A long slot in a housing's front is closed by a cloth band that travels with a carriage. When someone pushes on the band, its upper edge needs a backing along the whole run.

Datum: x from mid-length, y inward from the housing's front face, h from its underside, in mm.
- Band: 0.4 thick, middle at y 10.5, edges at h 70 and 148; its end bar on the carriage reaches back to y 11.
- Band cassettes begin at x ±730.
- Front panel: inner face at y 2, with six M4 studs 10 long at h 165, x ±140, ±420, ±700.
- The carriage passes behind the band, from y 11 inward, up to h 134.
- A motor on the carriage passes from y 24 inward, between h 159 and 201.
- Dust, damp and some spatter.
- Yearly need: 40.

The guide must reach from the panel at y 2 to just behind the band, and stay above the carriage. A stepped strip does both: 1 mm 5052, laser cut, bent twice and painted black.

The upper leg lies flat on the panel over the six studs, in 5 mm holes. The step carries the lower leg to y 12, which is 1.3 mm behind the cloth. The band runs free and touches only when it is pushed. The leg comes down to h 136, so it backs the top 12 mm of the band and clears the carriage by 2 mm.

At 1458 long it ends 1 mm short of each cassette. The two bends also stiffen the thin strip between its studs.

CAD program (FreeCAD, mm):

```python
"""Band guide."""

import math

import FreeCAD as App
import Part
from FreeCAD import Vector

BACK = Vector(0, 1, 0)


def row(middle, pitch, count):
    return [middle + pitch * (k - (count - 1) / 2) for k in range(count)]


LENGTH = 1550
END_T = 6
INSIDE = LENGTH / 2 - END_T
FASCIA_T = 2
TRAY_T = 1
SKIN_R = 2
BRACKET_T = 3
LIP_Y = 12
CASSETTE = (36, 36, 90)
CASSETTE_X = INSIDE - BRACKET_T - CASSETTE[0]
BAND_GUIDE_H, BAND_GUIDE_X, BAND_STUD_H = (136, 152, 174), row(0, 280, 6), 165
BAND_STUD_D = 5


def outline(corners, x):
    """A face at x whose square corners are (y, z, radius)."""
    points = [Vector(x, y, z) for y, z, _ in corners]
    edges = []
    last = points[-1]
    for k, (corner, (_, _, r)) in enumerate(zip(points, corners)):
        if r:
            back = (points[k - 1] - corner).normalize()
            ahead = (points[(k + 1) % len(points)] - corner).normalize()
            start, end = corner + back * r, corner + ahead * r
            middle = corner + (back + ahead) * (r * (1 - math.sqrt(0.5)))
            edges.append(Part.LineSegment(last, start).toShape())
            edges.append(Part.Arc(start, middle, end).toShape())
            last = end
        else:
            edges.append(Part.LineSegment(last, corner).toShape())
            last = corner
    return Part.Face(Part.Wire(edges))


low, step, top = BAND_GUIDE_H
half = CASSETTE_X - 1

# The section of the bent sheet
section = outline(
    [
        (FASCIA_T, top, 0),
        (FASCIA_T, step, SKIN_R + TRAY_T),
        (LIP_Y, step, SKIN_R),
        (LIP_Y, low, 0),
        (LIP_Y + TRAY_T, low, 0),
        (LIP_Y + TRAY_T, step + TRAY_T, SKIN_R + TRAY_T),
        (FASCIA_T + TRAY_T, step + TRAY_T, SKIN_R),
        (FASCIA_T + TRAY_T, top, 0),
    ],
    -half,
)
guide = section.extrude(Vector(2 * half, 0, 0))

# Stud holes, with the cutters standing out on both sides of the sheet
studs = [
    Part.makeCylinder(BAND_STUD_D / 2, TRAY_T + 2, Vector(x, FASCIA_T - 1, BAND_STUD_H), BACK)
    for x in BAND_GUIDE_X
]
guide = guide.cut(Part.makeCompound(studs))

result = guide
Part.show(result)
```
